The lower left hind leg of a toy dog is a hollow shell in two halves, and this is the half toward the body. Seen from the wheel's axis, in the plane where the halves meet, the knee lies 31.8 mm up the shin and 7.2 mm to the rear. There the thigh has a post 8 mm across in a slot that reaches 3.45 mm to each side of the joint; its end extends 9.5 mm past the knee's axis, and its window stops a tongue 10 mm wide after 30° each way from a middle line that runs down the shin and 18° to the front. A rubber ring, 7.5 × 1.5 mm, centred on the joint, must brake the knee enough to hold a pose. The outer half has 4.4 mm screw bosses ending at the joint, 11.5 mm down and 6 to the rear, and 15 mm up. The wheel may be pulled sideways with 90 N; 100,000 a year.

The knee has to be strong and also grip its ring, so each half shell brings one leaf of the tongue, 3.3 mm thick, and the ring lies between them. This half has a 10 mm seat, 0.95 mm deep, which squeezes the ring by about 23 % on the post. Its lead-in widens it to 10.5 mm at the joint, just where the ring is thickest; a 10.3 mm seat would open to 10.8 mm there, the squeeze would be only about 13 %, and the knee would grip far less. The ring fills about 87 % of the groove, so the squeezed rubber still has room. The grip needs both seats alike, so the outer half's designer is asked to shrink that seat from 10.3 to 10 mm too, with the same lead-in. Splitting the groove at the joint means the mould needs no slide for it.

The pull bends the tongue most where it leaves the thigh: 90 N × 23 mm gives 29 MPa if both leaves act as one 6.6 mm bar, but 57 MPa if they slide. ABS yields at about 40 MPa, so the tongue is safe only if the leaves act as one. Two ribs carry its edges 13 mm into the shin, and one screw sits close by, but inside the thigh only the post, with its play, keeps the leaves from sliding. This still needs a pull test.

The shell is ABS with a 2 mm wall. A cup of 10.9 mm radius clears the thigh's end by about 1.4 mm. Two tubes take the screws from the side toward the body, where their heads are hidden.

CAD program (CadQuery, mm):

```python
"""Left inner shin. Origin on the wheel's axis, where the halves meet; x runs down the shin, y to the rear, z away from the body."""

import math
import cadquery as cq

WALL, THICK_WALL = 1.8, 2  # the thicker one in wheels and hind legs
RIB = 1.2
DRAFT = 1.0
PLAY = 0.15  # a side, in moulded running fits
FAR = 45  # past the outside of every shell
CLEAR = 2.2
BOSS = 4.4
WELL, TUBE = 4.4, 6.8  # recess for a screw's head, and the tube round it
SEAT, SOCKET = 1.4, 0.8  # floor under the head, and the socket that locates the boss
SHIN = ((-33.5, 0, 0, 0, 3, 2.5, 0, 1.5), (-29.5, 9, 6, 4.6, 3, 2.5, 0, 2.2), (-19, 11.8, 9, 7, 3, 2.5, 0, 3), (-8, 13.3, 12, 10.5, 3, 2.5, 0, 2.8),
        (3, 13, 13.2, 12.7, 3, 2.5, 0, 2.5), (13.5, 9.5, 9.5, 10, 3, 2.5, 0, 2.5), (19, 0, 0, 0, 3, 2.5, 0, 2.5))
RING_GROOVE = 1.9
LEAD_IN = 0.5  # where a ring meets the edge of its seat
KNEE_ON_SHIN = (-31.8, 7.2)
KNEE_MIDDLE = -18
KNEE_CUP, TONGUE_R, TONGUE_WIDE, TONGUE_THICK = 10.9, 7.2, 10, 3.3  # the tongue is two leaves of this thickness
KNEE_POST = 8
KNEE_SEAT = 10  # the lead-in opens it to 10.5 at the joint, and the ring is still squeezed by 23 %
SHIN_POSTS = ((11.5, 6, 0.8, 7.5), (-15, 0, 0.8, 7.5))


def polar(r, angle):
    return (r * math.cos(math.radians(angle)), r * math.sin(math.radians(angle)))


SLOPE = math.tan(math.radians(DRAFT))


def section_at(rows, x):
    """A form's row at x. The squares of its three radii run on smooth curves, so a radius of 0 closes it as a dome."""
    xs = [row[0] for row in rows]
    k = min(max(sum(start <= x for start in xs) - 1, 0), len(xs) - 2)
    h, t, out = xs[k + 1] - xs[k], (x - xs[k]) / (xs[k + 1] - xs[k]), []
    for column in range(1, 8):
        v = [row[column] ** (2 if column < 4 else 1) for row in rows]
        slopes = []
        for i in (k, k + 1):
            j = min(max(i, 1), len(xs) - 2)
            a, b = (v[j] - v[j - 1]) / (xs[j] - xs[j - 1]), (v[j + 1] - v[j]) / (xs[j + 1] - xs[j])
            slopes.append(a + (b - a) * (2 * xs[i] - xs[j - 1] - xs[j]) / (xs[j + 1] - xs[j - 1]))
        value = (1 + 2 * t) * (1 - t) ** 2 * v[k] + t * t * (3 - 2 * t) * v[k + 1] + h * t * (1 - t) * ((1 - t) * slopes[0] - t * slopes[1])
        out.append(math.sqrt(max(value, 0)) if column < 4 else value)
    return out


def inset(rows, wall):
    """The rows of the surface that lies wall inside a form."""
    steps = [polar(wall, angle) for angle in range(-80, 81, 10)]
    return [(row[0], *(min(section_at(rows, row[0] + dx)[c] - dr for dr, dx in steps) for c in range(3)), *row[4:]) if row[1]
            else (row[0] + (wall if row is rows[0] else -wall), *row[1:]) for row in rows]


def skin(rows, wall=0):
    """A smooth closed body that has the form's shape below its seam, and leans in from the seam for draft."""
    rows, wires = inset(rows, wall) if wall else rows, []
    for k in range(26):
        run = math.cos(math.radians(2 + 176 * k / 25))
        x = rows[0][0] + (rows[-1][0] - rows[0][0]) * (1 - run) / 2
        half, _, down, _, n, seam, middle = section_at(rows, x)
        points = []
        for angle in range(-90, 270, 15):
            c, s = polar(1, angle)
            r = (abs(c) ** n + abs(s) ** n) ** (-1 / n)
            points.append(cq.Vector(x, middle + (half - 1.5 * SLOPE * down * r * s) * r * c, seam - down * r * s))
        wires.append(cq.Wire.assembleEdges([cq.Edge.makeSpline(points, periodic=True, parameters=list(range(25)))]))
    return cq.Solid.makeLoft(wires)


def pin(at, z0, z1, d):
    return cq.Solid.makeCylinder(d / 2, z1 - z0, cq.Vector(*at[:2], z0))


def post(at, tip, root, d):
    """A round post or core pin along Z, d across at its tip and wider toward its root."""
    long = abs(root - tip)
    return cq.Solid.makeCone(d / 2, d / 2 + long * SLOPE, long, cq.Vector(*at[:2], tip), cq.Vector(0, 0, root - tip))


def tubes(posts):
    return [post(p, p[2], -FAR, TUBE) for p in posts]


def wells(posts):
    """Recess, clearance hole and locating socket of each screw."""
    tools = []
    for p in posts:
        tools += [post(p, p[2] - SOCKET - SEAT, -FAR, WELL), pin(p, p[2] - 3, p[2], CLEAR), pin(p, p[2] - SOCKET, p[2] + 1, BOSS + 0.1)]
    return tools


ON_KNEE = cq.Location(cq.Vector(*KNEE_ON_SHIN, 0), cq.Vector(0, 0, 1), KNEE_MIDDLE)


def knee_cup(wall=0):
    """The room that the thigh's end needs in the shin's top."""
    wires = []
    for z in (-1, 14):
        r = KNEE_CUP + wall + 3 * SLOPE * z
        a, b = polar(r, -45), polar(r, 45)
        wires.append(
            cq.Workplane("XY", origin=(0, 0, -z))
            .moveTo(*a)
            .threePointArc((r, 0), b)
            .lineTo(b[0] - 25, b[1] + 25)
            .lineTo(a[0] - 25, a[1] - 25)
            .close()
            .val()
        )
    return cq.Solid.makeLoft(wires, True).moved(ON_KNEE)


def knee_tongue():
    seat = (
        cq.Workplane("XZ")
        .polyline([(0, 0), (KNEE_SEAT / 2 + LEAD_IN / 2, 0), (KNEE_SEAT / 2, -LEAD_IN), (KNEE_SEAT / 2, -RING_GROOVE / 2), (0, -RING_GROOVE / 2)])
        .close()
        .revolve(360, (0, 0, 0), (0, 1, 0))
    )
    leaf = (
        cq.Workplane("XY")
        .moveTo((KNEE_CUP + 1) / 2, 0)
        .rect(KNEE_CUP + 1, TONGUE_WIDE)
        .extrude(-TONGUE_THICK)
    )
    hole = cq.Workplane("XY").circle(KNEE_POST / 2 + PLAY).extrude(-TONGUE_THICK)
    tongue = cq.Workplane("XY").circle(TONGUE_R).extrude(-TONGUE_THICK).union(leaf).cut(hole).cut(seat)
    return tongue.val().moved(ON_KNEE)


def tongue_ribs():
    """They carry the tongue's edges on into the shin."""
    long = FAR - 1
    more = 2 * long * math.tan(math.radians(0.6))
    return [
        cq.Workplane("XY", origin=(KNEE_CUP + 13 / 2, way * (TONGUE_WIDE - RIB) / 2, -1))
        .rect(13, RIB)
        .workplane(offset=-long)
        .rect(13 + more, RIB + more)
        .loft(ruled=True)
        .val()
        .moved(ON_KNEE)
        for way in (-1, 1)
    ]


def make_left_inner_shin():
    beyond = cq.Workplane("XY").box(4 * FAR, 4 * FAR, 2 * FAR, centered=(True, True, False))
    room = cq.Workplane(obj=skin(SHIN, THICK_WALL)).cut(knee_cup(WALL)).union(beyond)
    for tool in [*tubes(SHIN_POSTS), *tongue_ribs()]:
        room = room.cut(tool)

    shell = cq.Workplane(obj=skin(SHIN)).cut(room)
    for tool in [knee_cup(), *wells(SHIN_POSTS)]:
        shell = shell.cut(tool)
    return shell.union(knee_tongue())


result = make_left_inner_shin()
```
